The air supply of a static bar enters through this pipe, from a fitting outside the end cap to a sealed bore inside. Distances run inward from the pipe's outer end.
- The fitting has an R1/8 taper stud (ISO 7-1).
- The cap's outer face is at 4 mm. Its opening is a hexagon 13.4 mm across flats, and the boss behind it ends at 15.5 mm.
- The air rail's end face is at 47 mm, with a bore 8.5 mm across and 8 mm deep for a 6 × 1.5 O-ring.
- Air at 0.5 MPa pushes the pipe outward with 28 N, which the cap must take.
- A spanner must hold the pipe from outside while the fitting is tightened.
- It is the bar's earth point for metal in the air path, with a soldered lead.
- 5,000 a year.

It has to carry a pipe thread, spanner torque and a soldered earth lead, so it is metal: brass C360, nickel-plated, turned from 15 mm round bar.

The first 15.5 mm are milled to a 13 mm hexagon. It slides through the cap's opening, and 4 mm stands outside for the spanner. Behind it the bar's full 15 mm is left as a collar. This bears on about 22 mm² of the boss, so 28 N gives only 1.3 MPa.

The mouth is threaded Rp1/8 for 10.5 mm, leaving at least 1.6 mm of wall under the flats. Beyond the tapping hole, a 4 mm bore runs through.

The stem is 8.3 mm across and enters the rail by 7.5 mm, 0.5 mm short of the bore's floor. Its groove, 6.1 mm across and 2 mm wide, squeezes the ring by 20%.

The model, in build123d:

```python
"""Inlet pipe. Its hexagon passes through the left cap, and the collar behind it takes the air's thrust."""

from math import radians, tan
from build123d import *

SEAM = 0.5  # gap round the rail, for the scatter of saw, extruder and weld
CUT = Mode.SUBTRACT
BAR_L, CAP_T = 554, 6
PITCH = 60
FIRST = 24
MANIFOLD_L = 4 * PITCH
MANIFOLDS = [-3.5 * PITCH - FIRST + MANIFOLD_L * i for i in range(2)]
RAIL_ENDS = (MANIFOLDS[0], MANIFOLDS[1] + MANIFOLD_L)
END_DEEP = 8
SPIGOT_D = 8.3
AIR_BORE = 4
GLAND_D, GLAND_W, GLAND_AT = 6.1, 2, 4.5  # groove for an O-ring 6 x 1.5
PIPE_THREAD, TAP_DRILL, TAP_DRILL_DEEP = (9.728, 0.907, 10.5), 8.6, 13  # Rp1/8 to ISO 7-1
PIPE_AF, PIPE_PROUD = 13, 4  # a spanner holds the hexagon outside the cap while the elbow is tightened
PIPE_D, PIPE_HEAD, PIPE_L = 15, 21, BAR_L / 2 + PIPE_PROUD + RAIL_ENDS[0]
SPIGOT_L = END_DEEP - SEAM
BOSS_DEEP = 5.5
PIPE_HEX = PIPE_PROUD + CAP_T + BOSS_DEEP


def turned(profile):
    """A solid of revolution from (radius, z) points."""
    with BuildPart() as part:
        with BuildSketch(Plane.XZ):
            Polygon(*profile, align=None)
        revolve(axis=Axis.Z)
    return part.part


def spigot(z):
    """Profile of an end that seals in a manifold whose face lies at z."""
    r, g, at = SPIGOT_D / 2, GLAND_D / 2, z + GLAND_AT - GLAND_W / 2
    return [(r, at), (g, at), (g, at + GLAND_W), (r, at + GLAND_W), (r, z + SPIGOT_L - 0.8), (r - 0.4, z + SPIGOT_L)]


thread_r, thread_l = PIPE_THREAD[0] / 2, PIPE_THREAD[2]
cone = (TAP_DRILL - AIR_BORE) / 2 / tan(radians(70))
with BuildPart() as part:
    add(turned([(thread_r, 0), (PIPE_D / 2, 0), (PIPE_D / 2, PIPE_HEAD), (SPIGOT_D / 2, PIPE_HEAD), *spigot(PIPE_L), (AIR_BORE / 2, PIPE_L + SPIGOT_L),
                (AIR_BORE / 2, TAP_DRILL_DEEP + cone), (TAP_DRILL / 2, TAP_DRILL_DEEP), (TAP_DRILL / 2, thread_l), (thread_r, thread_l)]))
    with BuildSketch():
        Circle(PIPE_D)
        RegularPolygon(PIPE_AF / 2, 6, major_radius=False, mode=CUT)
    extrude(amount=PIPE_HEX, mode=CUT)

result = part.part
```
